We need a 16-tooth motor pinion, two to each wheel unit, so 3,000 a year. It drives a hardened 50-tooth gear at a centre distance of 41.91 mm. That gear is module 1.25, 20°, with a profile shift of +0.4 and a face 7.5 mm wide.

The motor shaft is 7.985 mm across, with a 2 x 2 x 10 mm parallel key standing 0.8 mm proud. Spacers of 11.2 mm outside diameter, or a 12 mm shim, clamp the pinion from both ends, and their lengths can be adjusted to suit it. Peak torque is 1.85 N m, in both directions, with constant reversals and shocks. The gears run open, with grease, in a dusty hall. Our hobs are metric.

The centre distance is 0.66 mm more than 66 teeth of module 1.25 give. A profile shift of +0.128 on this pinion, with the gear's +0.4, takes that up. It also keeps the 16 teeth clear of undercut, which needs 0.064.

Peak tooth load is 1.85 N m / 10.16 mm = 182 N. Over the gear's 7.5 mm face that bends the teeth at about 65 MPa. Shocks and dusty grease are the harder duty, so the steel is 16MnCr5, hobbed and then case-hardened. The face is 10.5 mm wide: it covers the gear with 3 mm over for errors in the stack, and takes the whole 10 mm key.

The bore is ground to 8.025 mm after hardening, so it slides on by hand. The broached keyway lies under a tooth and leaves about 3.5 mm to the root circle. The key's side bears 462 N on 8 mm², or 58 MPa.

The model, in FreeCAD:

```python
"""Pinion."""

import math
import FreeCAD as App
import Part
from FreeCAD import Vector


def polar(radius, angle):
    return Vector(radius * math.cos(math.radians(angle)), radius * math.sin(math.radians(angle)), 0)


B698_BORE = 8
LEAD = 0.4  # lead-in chamfer at both ends of the bore
SLIP = 0.05  # the keyway is this much wider than the key; half of it is added to the bore
PRESSURE_ANGLE = 20
BACKLASH = 0.06
MODULE, SHIFT = 1.25, 0.008  # a metric hob; the profile shift is this much for each tooth, so 16 teeth get +0.128
PINION_TEETH = 16
PINION_W = 10.5
KEY_W = 2
KEYWAY_R = 5
PINION_BORE = B698_BORE + SLIP / 2


def involute(teeth, radius, shift=0.0, thinning=0.0):
    """Half the angle that a tooth of module 1 covers at this radius, in degrees."""
    alpha = math.radians(PRESSURE_ANGLE)
    roll = math.acos(min(teeth / 2 * math.cos(alpha) / radius, 1))
    return math.degrees(
        (math.pi / 2 + 2 * shift * math.tan(alpha) - thinning) / teeth
        + math.tan(alpha) - alpha - math.tan(roll) + roll
    )


def spur_teeth(teeth):
    """An involute gear with a tooth on +X."""
    shift, pitch = SHIFT * teeth, 360 / teeth
    root, tip = teeth / 2 + shift - 1.25, teeth / 2 + shift + 1
    start = max(teeth / 2 * math.cos(math.radians(PRESSURE_ANGLE)), root + 0.3)
    flank = [(MODULE * r, involute(teeth, r, shift, BACKLASH / MODULE)) for r in (start, (start + tip) / 2 - 0.1, tip)]
    rising = [polar(r, -a) for r, a in flank]
    falling = [polar(r, a) for r, a in reversed(flank)]
    tooth = [
        Part.Arc(*rising).toShape(),
        Part.LineSegment(rising[-1], falling[0]).toShape(),
        Part.Arc(*falling).toShape(),
        Part.Arc(falling[-1], polar(MODULE * root, pitch / 2), polar(flank[0][0], pitch - flank[0][1])).toShape(),
    ]
    edges = [edge.rotated(Vector(0, 0, 0), Vector(0, 0, 1), k * pitch) for k in range(teeth) for edge in tooth]
    return Part.Face(Part.Wire(edges))


def mouth(d, z, way=1):
    """The lead-in chamfer of a bore of diameter d in a face at z that looks up (1) or down (-1)."""
    return Part.makeCone(d / 2 + LEAD, d / 2, LEAD, Vector(0, 0, z), Vector(0, 0, -way))


gear = spur_teeth(PINION_TEETH).extrude(Vector(0, 0, PINION_W))
gear = gear.cut(Part.makeCylinder(PINION_BORE / 2, PINION_W))
gear = gear.cut(mouth(PINION_BORE, 0, -1))
gear = gear.cut(mouth(PINION_BORE, PINION_W))
gear = gear.cut(Part.makeBox(KEYWAY_R, KEY_W + SLIP, PINION_W, Vector(0, -(KEY_W + SLIP) / 2, 0)))

result = gear
Part.show(result)
```
